We need the upper shell of a small folding quadcopter, 200,000 a year. Datum: the floor under the rotors' middle, y toward the tail, z up; sizes in mm.
- Lower shell: meets you at z 34 in the nose and 25.8 along the waist. Its 1.9 screw ways end at (±17.6, -53, 33) and (±7.5, 29, 35).
- Arm hinges: axes at (±18.5, -38.7) and (±21.5, 34.3). The arms' bores are 4.15, their knuckles' tops at z 37.5 and 20.5. Lower half posts end at z 31.3 and 14.3 in 45° cones, 3.4 at the mouth, with a screw through each.
- Front arms sweep between y -47.8 and -14.8, up to z 35.
- Rear arms sweep under your rear shoulders, up to z 15.3.
- Lamp housing: oval spigots 7.8 x 5 at x ±15, z 34.
- Battery bay: 30.6 wide, leaving at the tail below z 25.8.
- Power switch: top at (0, -8.5, 37.6), travel 0.25.

Each rotor lifts up to 0.5 N, at most 73 from its hinge. Height limit: 55.

The shell closes four hinges as well as covering the electronics, so everything inside it hangs straight down from the roof and leaves the mould in one pull. I mould it in ABS, with 1 mm sides and a 1.2 mm roof; the crown reaches 48 mm.

Each hinge gets a 4 mm half post ending in a cone. The cone finds the arm's bore first and then centres in the lower half. Crossed fins over the posts carry the arms' loads into the skin. The screw bosses are 3.6 mm across, with coves where they meet the roof.

The rim steps up to 35.3 mm over the front arms, which leaves them 0.3 mm. Its steps lean at least 3° so that the mould can shut on them.

A separate power button would be one more piece to fit. I cut a tongue in the roof with a 0.6 mm slot. A plunger under it stops 0.25 mm above the switch, so a 0.5 mm press works it.

CAD program (FreeCAD, mm):

```python
"""Canopy."""

import math
import FreeCAD as App
import Part
from FreeCAD import Vector

WALL, ROOF, DRAFT = 1.0, 1.2, 0.6
SHUT_OFF = 3
LARGE_PILOT = 1.35
LARGE_BOSS = 3.6
FRONT = dict(hinge=(18.5, -38.7), top=36.5, root=(-10.5, -1.5))
REAR = dict(hinge=(21.5, 34.3), top=14.5, root=(-5.5, 0.8))
POST_D = 4.0
KNUCKLE_L = 11.5
STUB_H = 5.5
POST_CONE = (3.4, 0.5)
SEAM_Z = 34
DECK_Z = 25.8
TAIL_Z = 16
TAIL_Y = 43.4
STEP_Y = 22.5
NOSE_Y, NOSE_ARC = -33, 35.6  # centre and radius of the nose in plan
ACROSS = (0, 0.33, 0.65, 0.86, 0.965)
CROWN_ROWS = [(-71, 21.0, 35.7, 35.5, 36.4, 35.9, 34.6), (-65, 21.7, 38.2, 37.8, 38.3, 37.2, 35.3), (-57, 22.9, 41.3, 40.6, 40.1, 38.6, 36.5),
              (-46, 24.5, 44.6, 43.9, 42.3, 40.4, 38.2), (-33, 26.0, 46.9, 46.1, 43.9, 41.6, 39.3), (-18, 27, 47.7, 46.8, 44.2, 41.5, 39.0),
              (0, 27, 47.3, 46.3, 43.5, 40.6, 38.0), (22, 27, 46.0, 44.9, 42.0, 39.2, 36.8), (34, 27, 44.9, 43.7, 40.8, 38.2, 36.0),
              (46, 27, 42.9, 41.8, 39.2, 37.0, 35.2)]
WAIST = [(31, -80, 0), (31, -39, 0), (16.1, -15.5, 3), (16, 5, 30), (16.5, 20.5, 2.5), (13.9, 28, 4), (13.9, TAIL_Y, 3)]
WAIST_LEAN, CREASE_R, CREASE_IN = 4, 1.1, 0.4
LEDGE, LEDGE_Z = [(16.7, STEP_Y, 0), (17.7, TAIL_Y + 0.5, 1.5)], 29
SHOULDER, SHOULDER_Z, SHOULDER_R, SHOULDER_BLEND = [(27.8, 26.6, 3), (28, 37.4, 3), (12, 42.6, 0)], 24, 1.8, 1.5
SHOULDER_SEAM, FLANK_SEAM, SEAM_LINE = 18.5, [(-64, 35.7), (-30, 37.3)], 0.15  # the lines round the rear and along the front shoulders, and their depth
WINDOW_Y, WINDOW_Z = (-47.8, -14.8), 35.3  # the front arms swing in these
BUTTON_Y, BUTTON_R, BUTTON_SLOT, BUTTON_NECK, BUTTON_ROOT = -6.3, 3.7, 0.6, 3, 1.5
TAIL_VENT_Y, TAIL_VENT_X = 36, (-5.4, -1.8, 1.8, 5.4)
TAIL_X = 15.3
NOSE_SCREW = (17.6, -53)
NOSE_SCREW_Z = 33
TAIL_SCREW = (7.5, 29)
TAIL_SCREW_Z = 35
EYE_X = 15
SPIGOT = (3.9, 2.5)
LED_Y = -61.3  # T-1 lamp, 3 mm
PCB_T = 0.8
FLIGHT_Z = 29.8
SWITCH_Y = -8.5
SWITCH_H = 7
SWITCH_GAP = 0.25


def rounded_polygon(corners, z):
    """A wire through (x, y, corner radius) at height z."""
    bends = []
    for a, b, c in zip(corners[-1:] + corners, corners, corners[1:] + corners[:1]):
        corner, r = Vector(b[0], b[1], z), b[2]
        if r > 0:
            u = Vector(a[0] - b[0], a[1] - b[1], 0).normalize()
            v = Vector(c[0] - b[0], c[1] - b[1], 0).normalize()
            half = u.getAngle(v) / 2
            reach = r / math.tan(half)
            middle = corner + (u + v).normalize() * (r / math.sin(half) - r)
            bends.append((corner + u * reach, middle, corner + v * reach))
        else:
            bends.append((corner, None, corner))
    edges = []
    for (first, middle, last), following in zip(bends, bends[1:] + bends[:1]):
        if middle is not None:
            edges.append(Part.Arc(first, middle, last).toShape())
        edges.append(Part.makeLine(last, following[0]))
    return Part.Wire(edges)


def inset_corners(corners, inset):
    """The corners of an anticlockwise polygon, moved in by inset."""
    out = []
    for a, b, c in zip(corners[-1:] + corners, corners, corners[1:] + corners[:1]):
        u = Vector(b[0] - a[0], b[1] - a[1], 0).normalize()
        v = Vector(c[0] - b[0], c[1] - b[1], 0).normalize()
        move = Vector(-u.y - v.y, u.x + v.x, 0) * (inset / (1 + u.dot(v)))
        out.append((b[0] + move.x, b[1] + move.y, b[2] and b[2] - inset * math.copysign(1, u.cross(v).z)))
    return out


def outline(half, inset=0.0):
    """The corners of a plan that is symmetric about x = 0, from those of its +x half, front to rear."""
    return inset_corners(half + [(-x, y, r) for x, y, r in half[::-1]], inset)


def slab(corners, root, tip, draft=DRAFT):
    """A plan drawn from height root to height tip, narrowing by the draft."""
    narrowed = inset_corners(corners, abs(tip - root) * math.tan(math.radians(draft)))
    return Part.makeLoft([rounded_polygon(corners, root), rounded_polygon(narrowed, tip)], True, True)


def rib(x0, x1, y0, y1, root, tip, draft=DRAFT):
    return slab([(x0, y0, 0), (x1, y0, 0), (x1, y1, 0), (x0, y1, 0)], root, tip, draft)


def block(x0, x1, y0, y1, z0, z1):
    return Part.makeBox(x1 - x0, y1 - y0, z1 - z0, Vector(x0, y0, z0))


def peg(x, y, root, tip, d, draft=DRAFT):
    """A boss or a core pin: d across at its root."""
    end_r = d / 2 - abs(tip - root) * math.tan(math.radians(draft))
    (low, low_r), (high, high_r) = sorted([(root, d / 2), (tip, end_r)])
    return Part.makeCone(low_r, high_r, high - low, Vector(x, y, low))


def root_edges(part, places, within):
    """The edges in which the bosses at these places meet a curved skin."""
    return [e for e in part.Edges if not e.Degenerated and type(e.Curve) == Part.BSplineCurve
            and any(all(math.dist((p.x, p.y), at) < within for p in e.discretize(5)) for at in places)]


def pilot(x, y, mouth, end, d):
    """The cored hole of a tapping screw, with its lead-in."""
    return peg(x, y, mouth, end, d).fuse(Part.makeCone(d / 2 + 0.25, d / 2 - 0.1, 0.35, Vector(x, y, mouth)))


def across(points, half):
    """A side view drawn out to both sides."""
    corners = [Vector(-half, y, z) for y, z in points]
    return Part.Face(Part.makePolygon(corners + corners[:1])).extrude(Vector(2 * half, 0, 0))


def both(*solids):
    """Features of the left side, with their twins on the right."""
    return [twin for solid in solids for twin in (solid, solid.mirror(Vector(0, 0, 0), Vector(1, 0, 0)))]


def row_at(rows, x):
    """A table's row at x, on smooth curves through its columns."""
    k = max(0, min(len(rows) - 2, sum(row[0] <= x for row in rows) - 1))
    rate = lambda i: [(v - u) / (rows[i + 1][0] - rows[i][0]) for u, v in zip(rows[i], rows[i + 1])]
    slope = lambda i: [(p + q) / 2 for p, q in zip(rate(max(i - 1, 0)), rate(min(i, len(rows) - 2)))]
    h = rows[k + 1][0] - rows[k][0]
    t = (x - rows[k][0]) / h
    return [(1 + 2 * t) * (1 - t) ** 2 * a + t * (1 - t) ** 2 * h * p + t * t * (3 - 2 * t) * b + t * t * (t - 1) * h * q
            for a, b, p, q in zip(rows[k], rows[k + 1], slope(k), slope(k + 1))]


def even(rows, count):
    """Rows at even steps, as a loft wants them."""
    return [row_at(rows, rows[0][0] + (rows[-1][0] - rows[0][0]) * k / (count - 1)) for k in range(count)]


def knuckle_ends(arm):
    """The heights at which a hinge's two half posts meet, and at which the canopy bears on its knuckle."""
    bottom = arm["top"] + arm["root"][0]
    return bottom - 0.2 + STUB_H, bottom + KNUCKLE_L + 0.15


def upper_post(arm):
    """The canopy's half post. Its cone finds the arm's bore, and then centres on the lower half."""
    (joint, over), (d, depth) = knuckle_ends(arm), POST_CONE
    cone = Part.makeCone(d / 2 - depth, d / 2 - depth + 10, 10, Vector(*arm["hinge"], joint - depth))
    return peg(*arm["hinge"], over, joint - 2 * depth, POST_D).common(cone).Solids[0]


def clamped_spline(points, steps, start, end):
    """A cubic spline through the points at the parameters in steps, with its end derivatives given."""
    h = [b - a for a, b in zip(steps, steps[1:])]
    chord = [(q - p) * (1 / w) for p, q, w in zip(points, points[1:], h)]
    # the slopes at the points, for a continuous curvature
    ratio, part = [0.0], [start]
    for i in range(1, len(h)):
        pivot = 2 * (h[i - 1] + h[i]) - h[i] * ratio[-1]
        part.append(((chord[i - 1] * h[i] + chord[i] * h[i - 1]) * 3 - part[-1] * h[i]) * (1 / pivot))
        ratio.append(h[i - 1] / pivot)
    slope = [end]
    for r, p in zip(ratio[::-1], part[::-1]):
        slope = [p - slope[0] * r] + slope
    poles = [points[0], points[0] + start * (h[0] / 3)]
    for i in range(1, len(h)):
        bend = chord[i] * 3 - slope[i] * 2 - slope[i + 1]
        poles.append(points[i] + slope[i] * ((h[i] - h[i - 1]) / 3) - bend * (h[i - 1] / 3))
    poles += [points[-1] - end * (h[-1] / 3), points[-1]]
    curve = Part.BSplineCurve()
    curve.buildFromPolesMultsKnots(poles, [4] + [1] * (len(steps) - 2) + [4], steps, False, 3)
    return curve.toShape()


def hull(rows, inset=0.0):
    """The canopy's crown, lofted through its rows and running on down past the seam."""
    grid = [[Vector(f * w, y, z) for f, z in zip(ACROSS, heights)] + [Vector(w, y, SEAM_Z - 1.5)] for y, w, *heights in even(rows, 2 * len(rows))]
    steps = [-27.0, -23.0, -19.5, -14.5, -7.3, 0.0, 7.3, 14.5, 19.5, 23.0, 27.0]
    sections = []
    for k, row in enumerate(grid):
        half = []
        for i, p in enumerate(row):
            along = grid[min(k + 1, len(grid) - 1)][i] - grid[max(k - 1, 0)][i]
            if i == 0:
                round_ = Vector(1, 0, 0)
            elif i == 5:
                round_ = Vector(0, 0, -1)
            else:
                round_ = (row[i + 1] - p).normalize() + (p - row[i - 1]).normalize()
            normal = round_.cross(along).normalize()
            flat = Vector(normal.x, 0, normal.z)
            half.append(p - flat * (inset / flat.dot(flat)))
        points = [Vector(-p.x, p.y, p.z) for p in half[:0:-1]] + half
        arch = clamped_spline(points, steps, Vector(0.05, 0, 1), Vector(0.05, 0, -1))
        far = [Vector(p.x * 1.03, p.y, SEAM_Z - 16) for p in (points[-1], points[0])]
        sections.append(Part.Wire([arch] + Part.makePolygon([points[-1], *far, points[0]]).Edges))
    return Part.makeLoft(sections, True, False, False, 8)


def nose_limit(inset=0.0):
    """All that lies behind the nose's arc."""
    return Part.makeCylinder(NOSE_ARC - inset, 50, Vector(0, NOSE_Y, 5)).fuse(block(-50, 50, NOSE_Y - 10, 60, 5, 55))


def shoulder_blend():
    """The cove between a rear shoulder and the ledge above it."""
    (x0, y0, _), (x1, y1, _) = LEDGE
    lean, r = (SHOULDER_Z - TAIL_Z) * math.tan(math.radians(1.5)), SHOULDER_BLEND
    cove = block(-0.4, r - 0.2, 0, y1 - y0, -0.5, r - 0.2).cut(Part.makeCylinder(r, y1 - y0, Vector(r - 0.06, 0, r - 0.04), Vector(0, 1, 0)))
    cove.rotate(Vector(0, 0, 0), Vector(0, 0, 1), -math.degrees(math.atan2(x1 - x0, y1 - y0)))
    cove.translate(Vector(x0 - lean, y0, SHOULDER_Z))
    top = slab(inset_corners([(12, 23.3, 0)] + SHOULDER, SHOULDER_R), SHOULDER_Z - 1, SHOULDER_Z + r, 2)
    return cove.common(top).Solids[0]


def canopy_skin(inset=0.0):
    """The canopy as one solid. With an inset it is the room inside, which runs on below the rim."""
    under = 2 * bool(inset)
    # the waist's walls end just above the roof, before their lean uses up the corner radii
    waist = slab(outline(WAIST, inset - under * math.tan(math.radians(WAIST_LEAN))), DECK_Z - under, 50 - 3.3 * inset, WAIST_LEAN)
    skin = hull(CROWN_ROWS, inset * ROOF / WALL).common(waist)
    if inset in (0, WALL):
        crease = [e for e in skin.Edges if e.BoundBox.ZMin > WINDOW_Z - inset and e.BoundBox.YMin > WINDOW_Y[0]]
        skin = skin.makeFillet(CREASE_IN if inset else CREASE_R, crease)
    skin = skin.common(nose_limit(inset))

    ledge = slab(outline([(x, y, r and r + 0.6 * inset) for x, y, r in LEDGE], inset), TAIL_Z - under, LEDGE_Z - inset, 1.5)
    if inset in (0, WALL):
        ledge = ledge.makeFillet(CREASE_IN if inset else 0.5, [e for e in ledge.Edges if e.BoundBox.ZMin > LEDGE_Z - inset - 0.1])
    skin = skin.fuse(ledge).removeSplitter()

    shoulder = slab(inset_corners([(12, 23.3, 0)] + SHOULDER, inset), TAIL_Z - under, SHOULDER_Z - inset, 2)
    rim = [e for e in shoulder.Edges if e.BoundBox.ZMin > SHOULDER_Z - inset - 0.1 and e.CenterOfMass.x > 15]
    shoulder = shoulder.makeFillet(SHOULDER_R - inset, rim)
    skin = skin.multiFuse(both(shoulder)).removeSplitter()
    if not inset:
        seam = slab(inset_corners([(12, 23.3, 0)] + SHOULDER, -SEAM_LINE), TAIL_Z, SHOULDER_SEAM, 2)
        skin = skin.multiFuse(both(shoulder_blend(), seam)).removeSplitter()
    return skin.Solids[0]


def under_canopy():
    """All that lies below the canopy's stepped rim."""
    front, rear = WINDOW_Y
    foot = rear + (WINDOW_Z - DECK_Z + 0.5) * math.tan(math.radians(SHUT_OFF))
    return across([(-90, 0), (-90, SEAM_Z), (front, SEAM_Z), (front + 0.3, WINDOW_Z), (rear, WINDOW_Z), (foot, DECK_Z - 0.5), (foot, 0)], 60)


def bay_mouth():
    """The opening that the canopy's ledge leaves for the battery bay."""
    return rib(-TAIL_X - 0.15, TAIL_X + 0.15, STEP_Y - 2, TAIL_Y + 20, DECK_Z, TAIL_Z - 1, -SHUT_OFF)


def crown_z(y):
    """The height of the canopy's ridge."""
    return row_at(CROWN_ROWS, y)[2]


def eye_prism(size, y0, y1, side=1):
    """An ellipse about a lamp's axis, from y0 to y1."""
    centre = Vector(side * EYE_X, y0, SEAM_Z)
    oval = Part.Ellipse(centre + Vector(size[0], 0, 0), centre + Vector(0, 0, size[1]), centre)
    return Part.Face(Part.Wire([oval.toShape()])).extrude(Vector(0, y1 - y0, 0))


def button_disc(r, z, h):
    """A disc about the button's axis, with its seam toward the button's root."""
    return Part.makeCylinder(r, h, Vector(0, BUTTON_Y, z)).rotated(Vector(0, BUTTON_Y, 0), Vector(0, 0, 1), 90)


def button_tongue(grow, z, h):
    """The button and its neck, grown all round."""
    w = BUTTON_NECK / 2 + grow
    return button_disc(BUTTON_R + grow, z, h).fuse(block(-w, w, BUTTON_Y, BUTTON_ROOT + 1 - grow / BUTTON_SLOT, z, z + h))


hinge_f, hinge_r = FRONT["hinge"], REAR["hinge"]
(stub_f, over_f), (stub_r, over_r) = knuckle_ends(FRONT), knuckle_ends(REAR)
plunger = FLIGHT_Z + PCB_T + SWITCH_H + SWITCH_GAP
mid_skin = canopy_skin(WALL / 2)

canopy = canopy_skin().cut(under_canopy()).cut(canopy_skin(WALL))
# mouth of the battery bay, and seats of the lamp housing's spigots
canopy = canopy.cut(bay_mouth())
canopy = canopy.cut([eye_prism((SPIGOT[0] + 0.05, SPIGOT[1] + 0.05), -72, LED_Y, side) for side in (1, -1)])

# screw bosses, hinge posts and the button's plunger
for x, y, tip, d in [(*hinge_f, over_f, POST_D), (*NOSE_SCREW, NOSE_SCREW_Z, LARGE_BOSS), (*TAIL_SCREW, TAIL_SCREW_Z, LARGE_BOSS)]:
    canopy = canopy.multiFuse(both(*peg(x, y, tip, 50, d, -DRAFT).common(mid_skin).Solids))
canopy = canopy.multiFuse(peg(0, SWITCH_Y, plunger, 50, 2, -1).common(mid_skin).Solids).removeSplitter()
places = [(s * x, y) for x, y in (NOSE_SCREW, TAIL_SCREW) for s in (1, -1)] + [(0, SWITCH_Y)]
canopy = canopy.makeFillet(CREASE_IN, root_edges(canopy, places, LARGE_BOSS))
for (x, y), over in ((hinge_f, over_f), (hinge_r, over_r)):
    for fin in (rib(x - 2.8, x + 2.8, y - 0.45, y + 0.45, over, over + 12, -DRAFT), rib(x - 0.45, x + 0.45, y - 2.8, y + 2.8, over, over + 12, -DRAFT)):
        canopy = canopy.multiFuse(both(*fin.common(mid_skin).Solids)).removeSplitter()
posts = both(peg(*hinge_r, over_r, SHOULDER_Z - WALL / 2, POST_D, -DRAFT), upper_post(FRONT), upper_post(REAR))
canopy = canopy.multiFuse(posts).removeSplitter()
for x, y, mouth, depth in [(*hinge_f, stub_f - POST_CONE[1], 6.8), (*hinge_r, stub_r - POST_CONE[1], 6.8), (*NOSE_SCREW, NOSE_SCREW_Z, 5), (*TAIL_SCREW, TAIL_SCREW_Z, 7)]:
    canopy = canopy.cut(both(pilot(x, y, mouth, mouth + depth, LARGE_PILOT)))

# the seam line along the front shoulders is a step, so that it leaves the mould
(y0, z0), (y1, z1) = FLANK_SEAM
corners = [Vector(18.5, y0, z0), Vector(30.5, y0, z0), Vector(30.5, y1, z1), Vector(18.5, y1, z1)]
foot = Part.Face(Part.makePolygon(corners + corners[:1])).cut(hull(CROWN_ROWS, SEAM_LINE))
canopy = canopy.cut(both(*[face.extrude(Vector(0, 0, 2)) for face in foot.Faces]))

# the power button is a tongue of the roof, with a ring and bar sunk in it
z = crown_z(BUTTON_Y) - 3
canopy = canopy.cut(button_tongue(BUTTON_SLOT, z, 5).cut(button_tongue(0, z, 5)))
z = crown_z(BUTTON_Y) - 0.25
ring = button_disc(2.4, z, 2).cut(button_disc(1.9, z, 2)).cut(block(-0.9, 0.9, BUTTON_Y, BUTTON_Y + 3, z, z + 2))
bar = block(-0.25, 0.25, BUTTON_Y, BUTTON_Y + 2.8, z, z + 2)
canopy = canopy.cut([ring, bar])

# tail vents: four slots behind a narrow one
z = crown_z(TAIL_VENT_Y) - 4
vents = []
for x in TAIL_VENT_X:
    y = TAIL_VENT_Y + 0.9
    vents.append(rounded_polygon([(x - 1.3, y - 0.85, 0.5), (x + 1.3, y - 0.85, 0.5), (x + 1.3, y + 0.85, 0.5), (x - 1.3, y + 0.85, 0.5)], z))
x, y, r = 15.6 / 2 - 0.4, TAIL_VENT_Y - 1.4, 0.4
vents.append(Part.Wire([
    Part.makeLine(Vector(-x, y - r, z), Vector(x, y - r, z)),
    Part.Arc(Vector(x, y - r, z), Vector(x + r, y, z), Vector(x, y + r, z)).toShape(),
    Part.makeLine(Vector(x, y + r, z), Vector(-x, y + r, z)),
    Part.Arc(Vector(-x, y + r, z), Vector(-x - r, y, z), Vector(-x, y - r, z)).toShape(),
]))
canopy = canopy.cut([Part.Face(vent).extrude(Vector(0, 0, 6)) for vent in vents])

result = canopy
Part.show(result)
```
